Rotor shaft of a servo motor, 3,800 rpm, 5,000 a year. Positions are from the mounting face, positive toward the driven machine.

- Driven end: 19 k6, from 0 to 40, key 6 × 6 × 32 centred at 21, M6 centre thread; a shoulder at 0 locates the hub.
- Seal lip for 30 mm, between −1.5 and −8.5.
- Front bearing 30 × 13 mm, front face at −11.5, fixed both ways.
- Rotor core: bore 32 mm, from −41 to −161, with two opposite inner keys, 4 mm wide and 1.5 mm high. An 8 mm disc of the same bore lies at each end. All slide on from the rear.
- Rear bearing 15 × 11 mm, front face at −181.
- Resolver rotor: bore 12 mm, from −198 to −214, 3 mm key, held by a nut M10 × 0.75, 7.6 mm high.
- The driven end's key, one of the core's keys and the resolver's key lie in line: the magnets' poles and the resolver's zero are set by them.
- Loads: 640 N radial at +20, 125 N axial, 27 N m reversing.

The weakest loaded section is the 19 mm end at the start of its keyway. Torsion of 37 MPa and bending of 26 MPa make about 70 MPa there, so C45 is strong enough, and its seal land can be induction hardened. The shaft is turned from bar and its seats are ground between centres. A grinding wheel can't reach into a sharp corner, and the fillet it leaves there could keep a piece off its shoulder. So the seats of 30, 32, 15 and 12 mm each have a relief groove at their shoulder, 1.5 mm wide and 0.2 mm deep. A groove of 2 mm would meet the resolver's keyway, which begins 2 mm from the shoulder.

A collar of 37 mm does two jobs: the front bearing rests on its front side, and the disc and core on its rear. From there the diameters step down toward the tail, 32, 20, 15, 12 and 10 mm, so every piece behind it goes on from the rear.

The front bearing comes from the other end. The seal land is 29.95 mm, just under the bearing's seat, and the bearing passes without scoring it. A groove in front of the bearing takes a retaining ring.

Two opposite keyways carry the core and balance each other. The core's seat has 0.04 mm of play for retaining compound, which stops the keys knocking when the torque reverses.

The part in CadQuery (millimetres):

```python
"""Shaft."""

from math import radians, tan
import cadquery as cq

LEAD_IN = 0.5
TAP_DRILL = {2.5: 2.05, 3: 2.5, 4: 3.3, 5: 4.2, 6: 5}
END_D, END_FIT, END_L, END_FILLET = 19, 0.01, 40, 0.6
KEY_W, KEY_L, KEYWAY_DEPTH, KEY_Z = 6, 32, 3.5, 21
KEYWAY_W = KEY_W - 0.03  # P9
CENTRE_D, CENTRE_THREAD, CENTRE_DEPTH, CENTRE_SINK = 6, 16, 21, 8.5
SEAL_LAND = 29.95  # h11: the front bearing slides over it without scoring it
FRONT_BORE = 30
FRONT_W = 13
REAR_BORE = 15
FRONT_BEARING_Z, REAR_BEARING_Z = -11.5, -181  # their front faces
SHAFT_CLIP_D = 28.6
SHAFT_CLIP_W = 1.6
JOURNAL_FIT = 0.01
SHEET = 0.5
SHEETS = 240
STACK_L = SHEET * SHEETS
STACK_Z = -41
STACK_END = STACK_Z - STACK_L
CORE_BORE = 32
CORE_FIT = 0.04  # play of core and discs on the shaft, filled with retaining compound: the torque reverses
CORE_KEYS = 2
CORE_KEY_W = 4
CORE_KEYWAY = 2
DISC_T = 8
COLLAR_D, NECK_D = 37, 20
RESOLVER_BORE = 12
RESOLVER_L = 16
RESOLVER_Z = -198
TAIL_KEY_W, TAIL_KEY_L, TAIL_KEYWAY_DEPTH, TAIL_KEY_Z = 3, 10, 1.8, -205  # DIN 6885 A, in line with the core's keys
TAIL_KEYWAY_W = TAIL_KEY_W - 0.02  # P9
RESOLVER_END = RESOLVER_Z - RESOLVER_L
NUT_D = 10
SHAFT_END = -223.5


def slope(length, angle):
    return abs(length) * tan(radians(angle))


def outline(corners):
    """A polygon; a third number at a corner is its radius."""
    points = [corner[:2] for corner in corners]
    sketch = cq.Sketch().polygon([*points, points[0]])
    for x, y, *radius in corners:
        if radius:
            sketch = sketch.vertices(cq.selectors.NearestToPointSelector((x, y, 0))).fillet(radius[0]).reset()
    return sketch


def turned(*corners):
    """Something round, from its half section (radius, z)."""
    return cq.Workplane("XZ").placeSketch(outline(corners)).revolve(360, (0, 0, 0), (0, 1, 0))


def ring(bore, outside, z0, z1):
    return cq.Workplane("XY", origin=(0, 0, z0)).circle(outside / 2).circle(bore / 2).extrude(z1 - z0)


def keyway(x, z, length, width, depth):
    """The cutter of a keyway with its floor at x, centred on z."""
    return cq.Workplane("YZ", origin=(x, 0, z)).slot2D(length, width, 90).extrude(depth)


CORE_SEAT_FROM, CORE_SEAT_TO = STACK_Z + DISC_T, STACK_END - DISC_T - 1
SHAFT_CLIP_Z = FRONT_BEARING_Z + SHAFT_CLIP_W
COLLAR_Z = FRONT_BEARING_Z - FRONT_W
THREAD_FROM, RELIEF_W, RELIEF_D = RESOLVER_END + 1.5, 2, 8.8
CORE_KEYWAY_TO = STACK_Z + CORE_KEY_W / 2
TAIL_CENTRE = 3.2
GRIND_W, GRIND_DEPTH = 1.5, 0.2  # relief for the grinding wheel; it stops 0.5 short of the resolver's keyway


def grinding_relief(seat, shoulder, way):
    """(radius, z) of the groove where a ground seat meets its shoulder, from the seat inward."""
    return [(seat, shoulder + way * GRIND_W), (seat - GRIND_DEPTH, shoulder + way * GRIND_W / 2), (seat - GRIND_DEPTH, shoulder, GRIND_DEPTH)]


def shaft_front():
    """(radius, z) from the shaft end to the collar."""
    end, land, seat, collar = (END_D + END_FIT) / 2, SEAL_LAND / 2, (FRONT_BORE + JOURNAL_FIT) / 2, COLLAR_D / 2
    return [
        (end - 1, END_L), (end, END_L - 1), (end, 0, END_FILLET), (land - LEAD_IN, 0), (land, -1), (land, SHAFT_CLIP_Z), (seat, FRONT_BEARING_Z),
        *grinding_relief(seat, COLLAR_Z, 1), (collar - LEAD_IN, COLLAR_Z), (collar, COLLAR_Z - LEAD_IN), (collar, CORE_SEAT_FROM)]


def shaft_rear():
    """(radius, z) from the tail to the collar."""
    nut, resolver, seat, neck, core = NUT_D / 2, (RESOLVER_BORE - 0.02) / 2, (REAR_BORE + JOURNAL_FIT) / 2, NECK_D / 2, (CORE_BORE - CORE_FIT) / 2
    return [
        (nut - 0.6, SHAFT_END), (nut, SHAFT_END + 0.6), (nut, THREAD_FROM), (resolver - 0.3, THREAD_FROM), (resolver, THREAD_FROM + 0.6), *grinding_relief(resolver, RESOLVER_Z, -1),
        (seat - 0.3, RESOLVER_Z), (seat, RESOLVER_Z + 0.8), *grinding_relief(seat, REAR_BEARING_Z, -1), (neck - 0.3, REAR_BEARING_Z), (neck, REAR_BEARING_Z + 0.3), (neck, CORE_SEAT_TO - 1),
        (core - LEAD_IN, CORE_SEAT_TO - 1), (core, CORE_SEAT_TO), *grinding_relief(core, CORE_SEAT_FROM, -1), (COLLAR_D / 2, CORE_SEAT_FROM)]


core, floor = TAP_DRILL[CENTRE_D] / 2, END_L - CENTRE_DEPTH
shaft = (
    turned((0, END_L), *shaft_front(), *shaft_rear()[-2::-1], (0, SHAFT_END))
    .cut(ring(SHAFT_CLIP_D, COLLAR_D, FRONT_BEARING_Z, SHAFT_CLIP_Z))
    .cut(ring(RELIEF_D, COLLAR_D, THREAD_FROM - RELIEF_W, THREAD_FROM))
    .cut(turned(
        (0, END_L), (CENTRE_SINK / 2, END_L), (CENTRE_D / 2, END_L - slope((CENTRE_SINK - CENTRE_D) / 2, 60)), (CENTRE_D / 2, END_L - CENTRE_THREAD),
        (core, END_L - CENTRE_THREAD), (core, floor), (0, floor - slope(core, 20))))
    .cut(turned((0, SHAFT_END), (TAIL_CENTRE / 2, SHAFT_END), (0, SHAFT_END + slope(TAIL_CENTRE / 2, 60))))
    .cut(keyway(END_D / 2 - KEYWAY_DEPTH, KEY_Z, KEY_L, KEYWAY_W, KEY_W))
)
core_keyway = keyway(
    CORE_BORE / 2 - CORE_KEYWAY, (CORE_KEYWAY_TO + CORE_SEAT_TO - CORE_KEY_W) / 2,
    CORE_KEYWAY_TO - CORE_SEAT_TO + CORE_KEY_W, CORE_KEY_W, CORE_KEYWAY + 1)
for k in range(CORE_KEYS):  # for the laminations' keys
    shaft = shaft.cut(core_keyway.rotate((0, 0, 0), (0, 0, 1), 360 / CORE_KEYS * k))
# for the resolver's key
shaft = shaft.cut(keyway(RESOLVER_BORE / 2 - TAIL_KEYWAY_DEPTH, TAIL_KEY_Z, TAIL_KEY_L, TAIL_KEYWAY_W, TAIL_KEY_W))

result = shaft
```
